Parcels lie on the sheet-metal floor of a drone's cargo box. They should ride softly and slide out over the front sill without catching.

Inside, the floor is 278 mm wide and 158 mm from the front frame to the back wall. The sill stands 8 mm above the floor, and the opening over it is 262 mm wide. Six rivet heads, 5.2 mm across and 1.8 mm high, stick up from the floor. Measured from the middle and from the front frame's inner face, they are at (±89, 8.5), (±109, 8.5) and (±99, 23.5) mm.

What we want is a lining for this floor. A parcel presses on it with 50 N, over an area of 230 × 140 mm for the largest. It may get damp when the door is open. One goes in each aircraft, 200 a year.

Fifty newtons over 230 × 140 mm is only 1.6 kPa, so a soft sheet carries the parcel. I choose closed-cell polyethylene foam of about 33 kg/m³, cut flat with a simple die. It takes up hardly any water, where an open-cell foam would soak. Some 40 kPa squeeze it by a quarter, so under 1.6 kPa it sinks by about 1 %, or 0.1 mm. A small parcel of 100 × 100 mm with the same 50 N presses with 5 kPa and sinks by about 0.25 mm, still too little to catch on the sill.

The thickness follows from the sill: at 8 mm the top is level with it, and a parcel slides straight out. The pad is 260 mm wide, just under the width of the opening, and 157 mm long, which leaves 0.5 mm at front and back. Corners are rounded to 6 mm.

Over the rivet heads the foam would bulge and stand above the sill near the front. Six 8 mm holes clear the 5.2 mm heads by 1.4 mm all round, so it lies flat.

CAD program (OpenSCAD, mm):

```openscad
// Box liner. It lies on the floor at z = 0; x = 0 is the floor's middle, y = -77 the front frame's inner face, and +y points to the back wall.

$fn = 96;
eps = 0.01;

BOX_FRONT = -78;
BOX_BACK = 82;
BOX_T = 1;
FRAME_W = 9;
LINER_W = 260;
LINER_T = FRAME_W - BOX_T;  // level with the sill, so that a parcel slides out
LINER_L = BOX_BACK - BOX_FRONT - 2 * BOX_T - 1;
LINER_Y = (BOX_FRONT + BOX_BACK) / 2;
LINER_CORNER = 6;
LINER_HOLE = 8;
HINGE_X = 99;
HINGE_Y = -83.5;
HINGE_RIVET_AT = [[-10, 15], [10, 15], [0, 30]];

FLOOR_RIVETS = [for (s = [1, -1], p = HINGE_RIVET_AT) [s * HINGE_X + p[0], HINGE_Y + p[1]]];

// Cylinders at points of the XY plane, from low to high.
module rounds(points, d, low, high) {
    for (p = points)
        translate([p[0], p[1], low])
            cylinder(d = d, h = high - low);
}

difference() {
    linear_extrude(LINER_T)
        translate([0, LINER_Y])
            offset(r = LINER_CORNER)
                square([LINER_W - 2 * LINER_CORNER, LINER_L - 2 * LINER_CORNER], center = true);
    rounds(FLOOR_RIVETS, LINER_HOLE, -eps, LINER_T + eps);
}
```
